We need the middle section of a steering servo's housing, 10,000 a year. It stands between the bottom cover and a nylon gear deck 30 mm above it, and shares the covers' outline, 32.2 mm wide with ends of 31.55 mm radius about the centre. The deck's edge lies 1.3 mm inside that outline; the top cover presses the deck down, and its own rim stays 0.1 mm clear of this part. The part must carry away the heat of a motor that draws 18 W at its rated load, which wants pauses in still air. Measured from the centre and the lower face, with y toward the output: the motor, 24.4 mm across and 28 mm long, hangs upright from above at y = -15.6; four 2.3 mm clamping screws pass at x = ±13.2, y = ±25.2; a 29.1 x 22.9 mm circuit board lies centred at y = 10.3 with its top 2.1 mm up, and its 19 mm wide tab reaches y = 26.4; a 27.7 mm wide frame reaches 5.4 mm down from above between y = -1.6 and 22; and a rubber grommet for a 7 x 6 mm opening leaves at the lower edge of the output end.

Nearly everything here runs straight through the 30 mm height, so the part is an extrusion in 6063-T6, sawn, milled and anodised.

A cradle of 24.5 mm bore leaves 0.05 mm a side round the motor and wraps about 218 degrees of it. Webs 8 mm wide lead its heat to the side walls. Each end carries eight cooling ribs, 0.9 mm wide at 2.5 mm pitch. The end walls are 2.4 mm thick, so 1.4 mm remains under the grooves. The outside, ribs included, is about 60 cm². At 10 W/m²K and 60 K above still air it sheds 0.006 x 10 x 60 = 3.6 W. Even if half of the 18 W leaves as work, 9 W of heat remain, so in still air the motor must rest for more than half of the time.

The screws run in 2.8 mm ports, each open to the inside by a 1.6 mm slit. Closed holes would each need a thin mandrel in the die.

The side walls are 1.4 mm, with four rails standing 0.7 mm proud. The frame from above passes between them with 0.15 mm a side. Their upper ends carry the deck, which covers only 0.1 mm of the side walls. A milled recess 2.1 mm deep shortens the rails, and the board bears on their ends. The cradle is bored to size, with a 0.3 mm chamfer at its mouth, and the lead's notch is milled.

The part in CadQuery (millimetres):

```python
"""Middle case."""

from math import sqrt
import cadquery as cq

LENGTH = 63.1
WIDTH = 32.2
END_R = LENGTH / 2
CORNER_R = 0.4
MIDDLE_H = 30.0
INSIDE_R = 0.8
SCREW_X, SCREW_Y = 13.2, 25.2  # four case screws from below
SCREW_CLEAR_D = 2.8
PINION_1, WHEEL_2 = (0.4, 13), (0.4, 57)  # module, teeth
PINION_3, WHEEL_4 = (0.6, 13), (0.6, 44)


def centres(a, b):
    module, teeth = a
    return module * (teeth + b[1]) / 2


OUTPUT_Y = 15.5
CENTRE_Y = OUTPUT_Y - centres(PINION_3, WHEEL_4)  # the gear shaft between motor and output
MOTOR_Y = CENTRE_Y - centres(PINION_1, WHEEL_2)  # the motor's axis
LEAD_IN = 0.3
RIB_COUNT, RIB_PITCH, RIB_W, RIB_SET_BACK, GROOVE_DEPTH = 8, 2.5, 0.9, 0.2, 1.0
CASE_WALL, CASE_END_WALL, CASE_BOSS_R, PORT_SLIT = 1.4, 2.4, 2.8, 1.6
RAIL_WALL, RAIL_W, RAIL_YS = 2.1, 4.0, (3.5, OUTPUT_Y)  # upright rails in the bay carry the deck and the board
CRADLE_D, CRADLE_WALL, CRADLE_HORN, CRADLE_WEB = 24.5, 1.4, 4.0, 4.0  # open toward the end wall
LEDGE_W, LEDGE_L, LEDGE_Y, LEDGE_DEPTH, LEDGE_R = WIDTH - 2 * CASE_WALL, 23.2, 10.3, 2.1, 2.0  # recess that seats the board
NOTCH_W, NOTCH_H = 7.0, 6.0  # lead exit
SCREWS = [(sx * SCREW_X, sy * SCREW_Y) for sy in (-1, 1) for sx in (-1, 1)]


def disc(d, x=0.0, y=0.0):
    return cq.Workplane("XY").center(x, y).circle(d / 2).extrude(MIDDLE_H)


def block(width, length, x=0.0, y=0.0):
    return cq.Workplane("XY").center(x, y).rect(width, length).extrude(MIDDLE_H)


def case_outline(inset=0.0, end_inset=None, corner=CORNER_R):
    outline = disc(2 * (END_R - (end_inset or inset))).intersect(block(WIDTH - 2 * inset, 2 * LENGTH))
    return outline.edges("|Z").fillet(corner) if corner else outline


def corner_blocks(radius):
    """The four corners of the case, each rounded about its screw."""
    side = 20
    return (
        cq.Workplane("XY")
        .rarray(2 * (SCREW_X - radius) + side, 2 * (SCREW_Y - radius) + side, 2, 2)
        .rect(side, side)
        .extrude(MIDDLE_H)
        .edges("|Z")
        .fillet(radius)
    )


def sharp_corners(body):
    """The upright edges at which the outline of a body breaks."""

    def breaks(edge):
        normals = [face.normalAt(edge.Center()) for face in edge.ancestors(body.val(), "Face").Faces()]
        return normals[0].dot(normals[-1]) < 0.999

    return body.edges("|Z").filter(breaks)


def notched_outline(inset, boss_r, corner, end_inset=None):
    """The inside of the case, with its corners given to the screws."""
    outline = case_outline(inset, end_inset, 0).cut(corner_blocks(boss_r))
    return sharp_corners(outline).fillet(corner)


def case_section():
    """The extrusion: cooling ribs, the motor's cradle, the board's bay with its rails, and four open screw ports."""
    field = (RIB_COUNT + 1) * RIB_PITCH - RIB_W
    grooves = block(field, 2 * LENGTH).cut(disc(2 * (END_R - GROOVE_DEPTH)))

    cradle = (
        disc(CRADLE_D + 2 * CRADLE_WALL, y=MOTOR_Y)
        .union(block(WIDTH, 2 * CRADLE_WEB, y=MOTOR_Y))
        .cut(block(WIDTH, LENGTH, y=MOTOR_Y - CRADLE_HORN - LENGTH / 2))
        .cut(disc(CRADLE_D, y=MOTOR_Y))
    )

    bay = notched_outline(CASE_WALL, CASE_BOSS_R, INSIDE_R, CASE_END_WALL).cut(cradle)
    for side in (-1, 1):
        for y in RAIL_YS:
            bay = bay.cut(block(2 * RAIL_WALL, RAIL_W, side * WIDTH / 2, y))
    bay = sharp_corners(bay).fillet(0.3)

    profile = case_outline().cut(grooves)
    for k in range(RIB_COUNT):
        x = (k - (RIB_COUNT - 1) / 2) * RIB_PITCH
        rib_length = 2 * sqrt((END_R - RIB_SET_BACK) ** 2 - x**2)
        profile = profile.union(cq.Workplane("XY").center(x, 0).slot2D(rib_length, RIB_W, 90).extrude(MIDDLE_H))
    profile = profile.cut(bay)
    for x, y in SCREWS:
        inward = (-x, (OUTPUT_Y if y > 0 else MOTOR_Y) - y, 0)
        port = cq.Plane(origin=(x, y, 0), xDir=inward, normal=(0, 0, 1))
        profile = profile.cut(disc(SCREW_CLEAR_D, x, y))
        profile = profile.cut(cq.Workplane(port).center(2.5, 0).rect(5, PORT_SLIT).extrude(MIDDLE_H))
    return profile


ledge = (
    cq.Workplane("XY")
    .center(0, LEDGE_Y)
    .rect(LEDGE_W, LEDGE_L)
    .extrude(LEDGE_DEPTH)
    .edges("|Z")
    .fillet(LEDGE_R)
)
notch = (
    cq.Workplane("XY")
    .center(0, END_R - CASE_END_WALL / 2)
    .rect(NOTCH_W, 2 * CASE_END_WALL)
    .extrude(NOTCH_H)
)
lead_in = cq.Workplane(
    obj=cq.Solid.makeCone(
        CRADLE_D / 2, CRADLE_D / 2 + LEAD_IN, LEAD_IN, pnt=cq.Vector(0, MOTOR_Y, MIDDLE_H - LEAD_IN)
    )
)

result = case_section().cut(ledge).cut(notch).cut(lead_in)
```
